The tower of a robotic mower's charging dock needs a roof over its contacts and leads. Datum: the front screw hole, on the top face of the tower's shelf; x points to the arriving mower, z up. Sizes in mm.

- Tower outline, mirrored about y = 0: (-123, 62) radius 13, (-22, 62) radius 60, (24, 38) radius 16.
- The tower's edge lies at z 1, and from x -90 falls straight to z -18 at the back. A tongue 4 high stands on it, 1.7 inside the outline.
- Three 3.9 thread-forming screws come up through the shelf at (0, 0) and (-50, ±45), and reach z 10.
- Screws with nuts at (-24, ±24) reach z 7, with leads beside them.
- Two ribs of the tower, 2 thick, stand on the shelf at y ±53. They reach z 15 from x -86 to -60, then slope down to z 3 at x -30.
- Straight ahead, the parked mower's wall stands at x 41.
- Rain and sun all year; no load but knocks.
- 20,000 a year.

Rain must run off outside the joint, so the hood laps over the tongue. Its skirt is 1.4 mm thick there, with 0.3 mm of play, and follows the sloping edge down at the back. Sunlight all year points to ASA, moulded with a 2.5 mm wall.

The roof peaks 26 mm above the shelf, well clear of nuts and leads, and falls to front and back so that no water stands on it. The tower's ribs set its height at the back: its underside clears their rear corners by only 1 mm, so it can't be lowered there. Above the joint the walls lean inward. With nothing undercut, the mould opens in a straight pull.

Three bosses, 8.4 mm at the root, come down to the shelf and take the screws from below, so the roof has no hole. Their 3.1 mm pilots are parallel for the first 11 mm, which covers the 10 mm of screw, and then taper for the core. The front stays 17 mm short of the parked mower's wall.

CAD program (build123d, mm):

```python
"""Dock hood. The brief's datum lies at (-110, 0, 167) here; the axes point the same way."""

import math
from functools import cache
from build123d import *

WALL = 3
THIN = 2.5
PILOT = 3.1
BOSS = 8.4
HOOD = [(-233, 62, 13), (-132, 62, 60), (-86, 38, 16)]
HOOD_TOP = [(-245, 130, 0), (-70, 130, 0), (-70, 178, 0), (-122, 194, 70), (-190, 187, 80), (-226, 175, 24), (-238, 140, 0)]
SHELF_Z = 164
SEAM_Z = 168
LAP = 4
ABOVE_SEAM = [(-250, 139, 0), (-200, SEAM_Z, 0), (-60, SEAM_Z, 0), (-60, 210, 0), (-250, 210, 0)]
HOOD_SCREWS = [(-160, 45), (-160, -45), (-110, 0)]


def both(half):
    """The whole outline from its left half."""
    return [(x, -y, *rest) for x, y, *rest in half] + [c for c in reversed(half) if c[1]]


def slope(angle):
    return math.tan(math.radians(angle))


def outline(corners, grow=0, z=0):
    """Lines and arcs round the corners (anticlockwise), moved outward by grow."""
    points, turns = [Vector(x, y, z) for x, y, _ in corners], []
    for k, (point, (_, _, radius)) in enumerate(zip(points, corners)):
        come, go = (point - points[k - 1]).normalized(), (points[(k + 1) % len(points)] - point).normalized()
        angle = math.atan2(come.cross(go).Z, come.dot(go))
        out = Vector(come.Y + go.Y, -come.X - go.X).normalized()
        point += out * (grow / math.cos(angle / 2))
        radius = radius and max(radius + math.copysign(1, angle) * grow, 0.3)
        reach = radius * math.tan(abs(angle) / 2)
        turns.append((point - come * reach, point - out * math.copysign(radius / math.cos(angle / 2) - radius, angle), point + go * reach))
    edges = []
    for k, (start, middle, end) in enumerate(turns):
        if (end - start).length > 1e-6:
            edges.append(Edge.make_three_point_arc(start, middle, end))
        edges.append(Edge.make_line(end, turns[(k + 1) % len(turns)][0]))
    return Wire(edges)


def block(corners, root, tip, grow=0, draft=1):
    """A drafted block: its outline holds at height root and narrows toward height tip."""
    return Solid.make_loft([outline(corners, grow, root), outline(corners, grow - abs(tip - root) * slope(draft), tip)], ruled=True)


def peg(x, y, d, root, tip, draft=0.5):
    """A round boss or core pin of diameter d at height root."""
    plane, length = Plane((x, y, root), z_dir=(0, 0, math.copysign(1, tip - root))), abs(tip - root)
    return Solid.make_cone(d / 2, d / 2 - length * slope(draft), length, plane) if draft else Solid.make_cylinder(d / 2, length, plane)


def bore(x, y, d, z0, z1):
    return peg(x, y, d, z0, z1, 0)


def pilot(x, y, mouth, floor, grip=11):
    """A screw's hole in a tall boss: parallel where the thread grips, then cored on with draft."""
    step = mouth + math.copysign(grip, floor - mouth)
    return bore(x, y, PILOT, mouth, step) + peg(x, y, PILOT - 0.05, step, floor, 0.6)


def across(corners, y0, y1, grow=0):
    """A side profile (x, z, radius) drawn out along y."""
    return Solid.extrude(Face(outline(corners, grow, -y0)).rotate(Axis.X, 90), (0, y1 - y0, 0))


def heights(solid, x, y):
    """Where an upright at x, y meets the solid, from below."""
    return sorted(point.Z for point, _ in solid.find_intersection_points(Axis((x, y, 0), (0, 0, 1))))


def above_seam(rise=0):
    return across(ABOVE_SEAM, -80, 80).translate((0, 0, rise))


def lap(inset):
    """The hood's skirt laps over a tongue on the tower all round, and sheds the rain outside it."""
    return block(both(HOOD), 140, 200, -inset, 0.5)


@cache
def make_dock_hood():
    rows = ((140, 0.3), (SEAM_Z + LAP + 2, -0.03), (200, -9))
    body = lambda wall: (Solid.make_loft([outline(both(HOOD), grow - wall, z) for z, grow in rows], ruled=True) & across(HOOD_TOP, -80, 80, -wall)).solid()
    with BuildPart() as hood:
        add(body(0))
        add([body(THIN), lap(1.15) - above_seam(LAP + 0.3)], mode=Mode.SUBTRACT)
        add(above_seam(), mode=Mode.INTERSECT)
        for x, y in HOOD_SCREWS:
            top = heights(body(0), x, y)[-1]
            add(peg(x, y, BOSS, top + 3, SHELF_Z + WALL) & body(THIN / 2))
            add(pilot(x, y, SHELF_Z + WALL, top - 3), mode=Mode.SUBTRACT)
    return hood.part


result = make_dock_hood()
```
